A painted cover gives the first segment of a robot thumb its shape, about 20 wide. It is fixed for good to a flat 5 mm thick link, whose two pivots are 27 apart and whose back edge lies 5 above them, and the next segment's cover begins 28 from the base pivot. At the base end, on one side, a wall of the palm reaches out to 15 from that pivot, its lower edge 9.5 above the pivots when the thumb is straight. Beside the link, between 5.2 and 6.2 from its middle, a hooked steel strut rises through the cover's back anywhere up to 22 from the base pivot as the thumb bends. Visitors touch it, but it carries no load; one is needed a year.

Only looks and fit matter here, so it is a thin resin print, fine enough to sand and spray.

The shell is an open channel 19 wide with a chamfered back 13 above the pivots and walls of 1.1 mm. It ends within 27 mm of the base pivot, short of the next cover. Its back starts at 15.6 mm, 0.6 beyond the palm's wall, and its sides pass under that wall.

A slot 2.2 wide in the back, open toward the base and ending 22 from its pivot, gives the 1 mm strut 0.6 on its inner side. On the outer side the cut stops just short of the chamfer's underside and leaves a lip about 0.2 mm thick, which narrows the gap to 0.37; file the lip off before painting. The slot splits more than half of the back, so a 2.5 mm thick web closes the section just beyond its end.

Inside, a rib from 16 to 21 mm straddles the link with a 5.3 mm groove. The glue gets both flanks of the link and its back edge, about 75 mm² in all. A small ridge decorates the back.

The part in FreeCAD (millimetres):

```python
"""Thumb proximal shell."""

import math
import FreeCAD as App
import Part
from FreeCAD import Vector

SLOT_PLAY = 0.3
THIN = 2
STEEL = 1
LINK_T = 5
SIDE_PLAY = 0.2
PLATE_IN = LINK_T / 2 + SIDE_PLAY
PLATE_OUT = PLATE_IN + THIN
JOURNAL_L = STEEL + 0.15
SHOULDER_L = 0.4
STRUT_IN = PLATE_OUT + SHOULDER_L + (JOURNAL_L - STEEL) / 2
SHELL_HALF, SHELL_WALL = 9.5, 1.1
THUMB_LINK_R = 5
THUMB_SLOT_END = 22
THUMB_PROXIMAL_BACK = 13
THUMB_PROXIMAL_SIDE = [(15.6, 17), (15.6, 7.8), (9, 5.5), (7, -4), (20, -4), (24.5, 4), (27, 17)]


def both_sides(half):
    """The whole section from its right half."""
    points = [Vector(0, y, -z) for z, y in half] + [Vector(0, y, z) for z, y in reversed(half)]
    return Part.Face(Part.makePolygon(points + points[:1]))


def outline(points, half_width, radius):
    """A polygon with rounded corners, extruded to both sides."""
    corners = [Vector(x, y, -half_width) for x, y in points]
    body = Part.Face(Part.makePolygon(corners + corners[:1])).extrude(Vector(0, 0, 2 * half_width))
    return body.makeFillet(radius, [e for e in body.Edges if abs(e.CenterOfMass.z) < 0.01])


RIGHT = Vector(1, 0, 0)


def shell_section(back, flat, inset=0, bottom=-15):
    corner = inset * math.tan(math.radians(22.5))
    half = [(flat - corner, back - inset), (SHELL_HALF - inset, back - SHELL_HALF + flat - corner), (SHELL_HALF - inset, bottom)]
    return both_sides(half)


def shell_blank(side, back, flat):
    """An open channel with a chamfered back, trimmed to its side outline."""
    blank = shell_section(back, flat).extrude(RIGHT * 50)
    blank = blank.common(outline(side, SHELL_HALF + 1, 3))
    return blank.cut(shell_section(back, flat, SHELL_WALL).extrude(RIGHT * 50))


def saddle(start, end, back, edge):
    """A rib under a shell's back, slotted for the centre link."""
    width = 2 * PLATE_IN + 2.6
    slot = LINK_T + SLOT_PLAY
    rib = Part.makeBox(end - start, back - 0.8, width, Vector(start, 0, -width / 2))
    return rib.cut(Part.makeBox(end - start, edge + 0.05, slot, Vector(start, 0, -slot / 2)))


def ridge(back, start, end, width, height):
    """A round-topped bar along a shell's back."""
    r = width / 2
    a, b = Vector(start + r, back, -r), Vector(end - r, back, -r)
    c, d = Vector(end - r, back, r), Vector(start + r, back, r)
    profile = Part.Wire([
        Part.LineSegment(a, b).toShape(),
        Part.Arc(b, Vector(end, back, 0), c).toShape(),
        Part.LineSegment(c, d).toShape(),
        Part.Arc(d, Vector(start, back, 0), a).toShape(),
    ])
    rib = Part.Face(profile).extrude(Vector(0, height, 0))
    return rib.makeFillet(height - 0.2, [e for e in rib.Edges if e.CenterOfMass.y > back + height - 0.01])


shell = shell_blank(THUMB_PROXIMAL_SIDE, THUMB_PROXIMAL_BACK, 6)
shell = shell.fuse(saddle(16, THUMB_SLOT_END - 1, THUMB_PROXIMAL_BACK, THUMB_LINK_R))

# web beyond the slot
web = shell_section(THUMB_PROXIMAL_BACK, 6, 0.5, 6).translated(RIGHT * THUMB_SLOT_END).extrude(RIGHT * 2.5)
shell = shell.fuse(web).removeSplitter()

# slot for the hooked strut
depth = SHELL_WALL + 1
shell = shell.cut(Part.makeBox(THUMB_SLOT_END, depth, 2.2, Vector(0, THUMB_PROXIMAL_BACK - depth, STRUT_IN + STEEL / 2 - 1.1)))

shell = shell.fuse(ridge(THUMB_PROXIMAL_BACK, 20, 25, 2.6, 0.9))

result = shell.removeSplitter()
Part.show(result)
```
